- Job: the upper left edge of a combat robot's welded frame. It holds the top of the side wall and carries the edge of the covers.
- Datum: the rail's mid-length, the frame's outer left face and its top face.
- Frame: 440 mm long, with a post under each end. Cross rails 30 mm deep butt against the rail's inner edge, 30 mm in from the outer face.
- Side wall, against the inside: M6 screws from outside at 191 mm ahead and 0, 131 and 179 mm behind, all 15 mm below the top.
- Lid, on top: one M5 screw 30 mm ahead, 14 mm in. Its nut must be captive, as nobody can reach it.
- Load: a landing puts about 570 N on each wall screw.
- The robot, at an estimated 26.5 kg, is only 300 g under its class limit, so every gram counts.
- It must be repairable by welding.
- One a year.

It has to offer a vertical face to the wall and a flat one to the lid, and both come free with an angle section. I use 30 x 30 x 3 mm mild steel, sawn square to 440 mm and welded into the frame. A 570 N screw load on 3 mm of steel is 570 / (6 x 3) = 32 MPa, so the web is ample.

The web gets four 6.6 mm clearance holes. The flange gets a 7 mm pilot hole for an M5 weld nut. All are drilled after welding, so they follow the frame as it came out.

The flange is where mass can go. Fifteen 18 mm holes at 24 mm pitch take out 15 x 6 g = 90 g. They leave 6 mm between holes and 4.5 mm on either side, and the row skips one place for the weld nut.

The part in build123d (millimetres):

```python
"""Top left rail, drawn upside down: x runs ahead from mid-length, y inward from the outer face, z down from the top face."""

from math import radians, tan
from build123d import *

HALF_L = 220
HALF_W = 127
TOP = 94
LEG = 30
ANGLE_T = 3
CLEAR = {3: 3.4, 4: 4.5, 5: 5.5, 6: 6.6, 8: 9, 10: 11}
SIDE_TOP_SCREWS = [(x, 79) for x in (-191, 0, 131, 179)]
WELD_NUT_PILOT = 7
LID_SCREW_X, LID_SCREW_Y = -30, 113
LIGHTEN_D, LIGHTEN_PITCH = 18, 24  # lightening holes in the top side rails, under the lid
LIGHTEN_X = [LID_SCREW_X + k * LIGHTEN_PITCH for k in range(-6, 10) if k]
UP = (0, 0, 1)
RIGHT = (0, 1, 0)
ON_BASE = (Align.CENTER, Align.CENTER, Align.MIN)


def drill(d, mouths, way, depth, point=False):
    """Holes from each mouth along a direction; a blind one ends in the drill's point."""
    for mouth in mouths:
        plane = Plane(mouth, z_dir=way)
        with Locations(plane):
            Cylinder(d / 2, depth, align=ON_BASE, mode=Mode.SUBTRACT)
        if point:
            with Locations(plane.offset(depth)):
                Cone(d / 2, 0, d / 2 / tan(radians(70)), align=ON_BASE, mode=Mode.SUBTRACT)


def angle_bar(length, flange, web, wall=ANGLE_T, mitred=False):
    """Angle along x about its middle: the flange lies along y, the web along z."""
    with BuildSketch(Plane.YZ) as section:
        Polygon((0, 0), (flange, 0), (flange, wall), (wall, wall), (wall, web), (0, web), align=None)
    extrude(section.sketch, length / 2, both=True)
    if mitred:
        with BuildSketch() as plan:
            Polygon((-length / 2, 0), (length / 2, 0), (length / 2 - web, web), (web - length / 2, web), align=None)
        extrude(plan.sketch, web, mode=Mode.INTERSECT)


def web_holes(d, points, wall=ANGLE_T):
    drill(d, [(x, 0, z) for x, z in points], RIGHT, wall)


def flange_holes(d, points, wall=ANGLE_T):
    drill(d, [(x, y, 0) for x, y in points], UP, wall)


side = -1

with BuildPart() as rail:
    angle_bar(2 * HALF_L, LEG, LEG)
    web_holes(CLEAR[6], [(side * x, TOP - z) for x, z in SIDE_TOP_SCREWS])
    flange_holes(WELD_NUT_PILOT, [(side * LID_SCREW_X, HALF_W - LID_SCREW_Y)])
    flange_holes(LIGHTEN_D, [(side * x, (LEG + ANGLE_T) / 2) for x in LIGHTEN_X])

result = rail.part
```
